On the steel handle tube of a lifting arm, a 10 mm aluminium bracket that carries the grip bar needs a seat. Heights count from the tube's foot: the tube is turned to 113.2 mm up to a step at 64 mm, above which it is 114.3 mm, and the bracket's underside lies at that same 64 mm, with a 116.3 mm bore, a 72 mm rim radius and eight M4 screws on a 132 mm circle, the first at 22.5° from the bar's direction, in which the tube has a 10 mm wire hole at 68.5 mm. A hard knock can load the bar with 2 kN sideways, 300 mm from the tube's axis. We need 30 a year, for indoor use.

The seat must be flat, square to the tube and fixed at 64 mm. A flat ring does that: pushed up from the foot, its 113.6 mm bore passes the turned length and stops at the step, if the tube has its full 114.3 mm. But tube as sold may be 0.9 mm under, and at 113.4 mm the ring slides on past. So for tacking, the tube stands upright on a flat plate and the ring lies on three 58 mm blocks under its rim, which set it square and its top at 64 mm. It is turned until the wire hole lies midway between two screw holes.

I laser-cut it from 6 mm S235, which welds to the tube. The weld goes underneath, so the top stays flat for the bracket. Between tube and screw heads there are nearly 6 mm for the bead.

The knock twists the joint with 2 kN × 0.3 m = 600 N m. Over eight screws on a 66 mm radius that is 1.1 kN each, or up to 1.4 kN with the direct push, and a 3 mm fillet weld round the tube sees about 17 MPa. The outside is 144 mm, to match the bracket's rim. The 4.5 mm holes are drilled in a jig, and the ring is powder coated with the tube.

CAD program (CadQuery, mm):

```python
"""Bracket ring. z = 0 is its underside, 58 mm above the tube's foot; the bar lies toward +x."""

import cadquery as cq

BRACKET_RING_T = 6
BRACKET_R = 72
BRACKET_PCD = 132
TUBE_SEAT = (107.5, 113.2)
CLEAR = {3: 3.4, 4: 4.5, 5: 5.5, 6: 6.6, 8: 9, 10: 11, 12: 13.5, 14: 15.5, 16: 17.5}

result = (
    cq.Workplane("XY")
    .circle(BRACKET_R)
    .circle((TUBE_SEAT[1] + 0.4) / 2)
    .extrude(BRACKET_RING_T)
    .faces(">Z")
    .workplane(origin=(0, 0, 0))
    .polarArray(BRACKET_PCD / 2, 22.5, 360, 8)
    .hole(CLEAR[4])
)
```
